- Couples two lead screws that set a conveyor's width, so that one hand crank turns both equally. Each screw moves its end of a rail 4 mm a turn.
- Positions run along the shaft from the end of the conveyor's beam. A plain bush of 12 mm bore reaches from −3 to 17 mm.
- Two mitre gearboxes have their middles at 131 and 1575 mm. Their hollow shafts are 46 mm long, with a hexagon bore 12.1 mm across flats.
- The crank's hub has a 12 mm bore that is open from −50 to −3 mm. A 4 mm spring pin crosses it at −28 mm.
- Worst load: 150 N by hand against an end stop. The crank's radius is 68 mm and the hand's middle is at −126 mm.
- The gearboxes are in place first, the shaft goes in from the crank's end, and the bush follows.
- Turned slowly, several times a day, near flux mist. 120 a year.

Both gearboxes have hexagon bores, so the shaft is C45 hexagon bar, 12 mm across flats. It slides through both from one end and drives them without keys. It is 1647 mm long and ends 3 mm beyond the second gearbox.

Only the crank's end is turned round, to 11.98 mm over 63 mm, for the bush and the hub. The hexagon starts where the bush ends. Its corners are 13.9 mm across and can't pass the bush, so the shaft can't be pulled out. A 4 mm cross hole takes the crank's pin, inside the hub, which shares the bending there.

Bending peaks at the bush's outer face, 123 mm from the hand: 150 × 123 / 169 mm³ = 109 MPa, with about 30 MPa from the torque of 10.2 N m. C45 carries that.

Even if all that torque reached the far screw, the 1444 mm between the gearboxes would twist by 4.4°, or 0.05 mm of width. The bar is blackened.

The model, in FreeCAD:

```python
"""Line shaft, along z, with the crank's end toward -z. The beam's end is at z = -45."""

import math
import FreeCAD as App
import Part
from FreeCAD import Vector

SLIP = 0.02
LEAD_IN = 0.5
BEAM_U = (-45, 1710)
MITRE = 44
SHAFT_D = 12
STATION_U, BAR_OFF = (108, 1552), 22  # the gearboxes' middles lie BAR_OFF nearer the crank than these
CRANK_U = -135
CRANK_SOCKET = 40
CRANK_PIN = 62
SPRING_PIN_D = 4  # nominal diameter: that of the drilled hole
UP = Vector(0, 0, 1)
RIGHT = Vector(1, 0, 0)


def polar(radius, angle):
    return radius * math.cos(math.radians(angle)), radius * math.sin(math.radians(angle))


def turned(*points):
    """Revolves corners (diameter, z) about z."""
    corners = [Vector(d / 2, 0, z) for d, z in points]
    face = Part.Face(Part.makePolygon(corners + corners[:1]))
    return face.revolve(Vector(0, 0, 0), UP, 360)


def hexagon_bar(across_flats, start, end):
    """Along z, with a flat toward +x."""
    corners = [Vector(*polar(across_flats / math.sqrt(3), 60 * k + 30), start) for k in range(6)]
    return Part.Face(Part.makePolygon(corners + corners[:1])).extrude(UP * (end - start))


def hexagon_shaft(start, shoulder, end):
    """Hexagon bar with one round end."""
    round_d, outer_d, lead = SHAFT_D - SLIP, SHAFT_D + 4, 2.2
    envelope = turned(
        (0, start),
        (round_d - 2 * LEAD_IN, start),
        (round_d, start + LEAD_IN),
        (round_d, shoulder),
        (outer_d, shoulder + (outer_d - round_d) / 2),
        (outer_d, end - lead),
        (outer_d - 2 * lead, end),
        (0, end),
    )
    return hexagon_bar(SHAFT_D, start, end).common(envelope)


bar = hexagon_shaft(CRANK_U + CRANK_SOCKET + 4, BEAM_U[0] + 17, STATION_U[1] - BAR_OFF + MITRE / 2 + 4)
bar = bar.cut(Part.makeCylinder(SPRING_PIN_D / 2, 2 * SHAFT_D, Vector(-SHAFT_D, 0, CRANK_U + CRANK_PIN), RIGHT))

result = bar
Part.show(result)
```
